At each end of its swing, a hollow crane track lands sideways on a rubber buffer. The thin side walls need backing there.

Measure from the track's root end and its underside. The walls are 4 mm steel, 82 mm apart inside. The buffer's face is 40 mm long and 70 mm high, centred 140 mm from the root and 80 mm up. It may hit either wall with about 11 kN.

Inside the track, the running flanges rise to 36 mm at the walls, where they bend upward. The walls end under the track's top plate, at 156 mm. A round rubber stop, 40 mm across, crosses the track 155 mm from the root and 130 mm up. The trolley's end comes no nearer to the root than 175 mm. The track is welded from two halves, which also need something to set their distance. We build 200 a year.

A plate welded to both walls makes them share the blow, for the far one has nothing behind it, and holds them flat along its edges. Without it, a 100 mm strip of the 4 mm wall would see roughly 600 MPa in bending.

The part is a plain rectangle of 8 mm S235, laser-cut. Its 82 mm width equals the inside of the track, so the two halves can be tacked against it and it helps to gauge them.

It stands from 43 to 105 mm above the underside. That clears the bend above the running flange, leaves 5 mm under the rubber stop, and backs all but the top 10 mm of the buffer's face. Placed 136 to 144 mm from the root, it lies on the buffer's middle and out of the trolley's reach. Even the whole blow gives the plate only 11,000 / (8 x 62) = 22 MPa. Above it, 51 mm of each wall can still bend. By levers between flanges and top plate, 44 / 120 of the blow goes up there, 2 kN in each wall. The top plate is only 4 mm thick too and turns with the walls, so about 0.6 of the bending falls at the stiffener's edge. A 100 mm strip sees 0.6 x 2,000 x 51 / 267 = roughly 230 MPa there, only just under the 235 MPa at which S235 yields.

The model, in build123d:

```python
"""Track stiffener, drawn lying down: y is the height above the track's underside, and z runs along the track from 136 mm off its root. The track's halves are tacked on it and on gauge blocks of its width; after welding the slot is gauged and pressed true."""

from build123d import *

TRACK_WIDE = 90
TRACK_T = 4
STIFFENER_Z = (43, 105)
STIFFENER_T = 8


def block(x, y, z, corner=0):
    """A block between pairs of x, y and z; corner rounds its upright edges."""
    with BuildSketch(Plane.XY.offset(z[0])) as sketch:
        with Locations((sum(x) / 2, sum(y) / 2)):
            RectangleRounded(x[1] - x[0], y[1] - y[0], corner) if corner else Rectangle(x[1] - x[0], y[1] - y[0])
    extrude(sketch.sketch, z[1] - z[0])


def about(size, middle=0):
    return middle - size / 2, middle + size / 2


with BuildPart() as part:
    block(about(TRACK_WIDE - 2 * TRACK_T), STIFFENER_Z, (0, STIFFENER_T))

result = part.part
```
